- The trolley of a palletiser is a box that is open at the side. Inside, a toothed belt runs between two pulleys. This part keeps fingers and loose film away from it.
- Datum: the wrist axis for lengths, the box's floor for heights.
- It lies against the edges of two upright cheeks, each 12 mm thick, centred at -90 and 152 mm. Both edges have M4 threads at heights of 35 and 135 mm.
- Floor and roof plates are 169.5 mm apart, and their edges are flush with the cheeks'.
- No load but a hand's push. It travels with the trolley at up to 900 mm/s, so it should be light and must not rattle.
- It comes off whenever the belt is checked.
- 60 a year.

A flat cover is enough here, since the cheeks already give two straight edges to screw it to. I cut it by laser from 2 mm sheet of 5052 aluminium and powder-coat it. At 254 x 167.5 mm it weighs about 0.23 kg.

The length runs from the outer face of one cheek to that of the other, so no edge stands out to catch film. The height stops 1 mm short of the floor plate and 1 mm short of the roof plate. A plate edge that stands out a little then doesn't lift the guard off the cheeks, and the gaps are far too small for a finger.

Four M4 screws, two in each cheek, hold it at its ends and keep it from drumming. Their holes are 4.5 mm, which takes up small errors between the cheeks. With four screws out, the whole belt is open to view.

The model, in OpenSCAD:

```openscad
// Wrist guard. Closes the trolley's open side over the belt

$fn = 96;

CLEAR_4 = 4.5;  // ISO 273
GRIND = 0.5;  // stock on a face that is ground
REACH_GUIDE_TOP = 30;  // size 20
ARM_Z = 1510;
ARM_H = 150;
ARM_BED_T = 10 - GRIND;
ARM_BED_Z = ARM_Z + ARM_H / 2 + ARM_BED_T;
TROLLEY_Z = ARM_BED_Z + REACH_GUIDE_TOP;
WRIST_Z = 1440;
WRIST_T = 15;
CHEEK_T = 12;
CHEEK_Y = [-90, 152];
GUARD_T = 2;
GUARD_SCREWS = [35, 135];
CHEEK_H = TROLLEY_Z - WRIST_Z - WRIST_T;
eps = 0.01;

module span(x0, x1, y0, y1, radius) {
    translate([x0 + radius, y0 + radius])
        offset(r = radius)
            square([x1 - x0 - 2 * radius, y1 - y0 - 2 * radius]);
}

module drilled(places, diameter, depth) {
    for (p = places)
        translate([p[0], p[1], -eps])
            cylinder(d = diameter, h = depth + 2 * eps);
}

GUARD_HOLES = [for (y = CHEEK_Y, z = GUARD_SCREWS) [y, z]];

module guard() {
    difference() {
        linear_extrude(GUARD_T)
            span(CHEEK_Y[0] - CHEEK_T / 2, CHEEK_Y[1] + CHEEK_T / 2, 1, CHEEK_H - 1, 2);
        drilled(GUARD_HOLES, CLEAR_4, GUARD_T);
    }
}

guard();
```
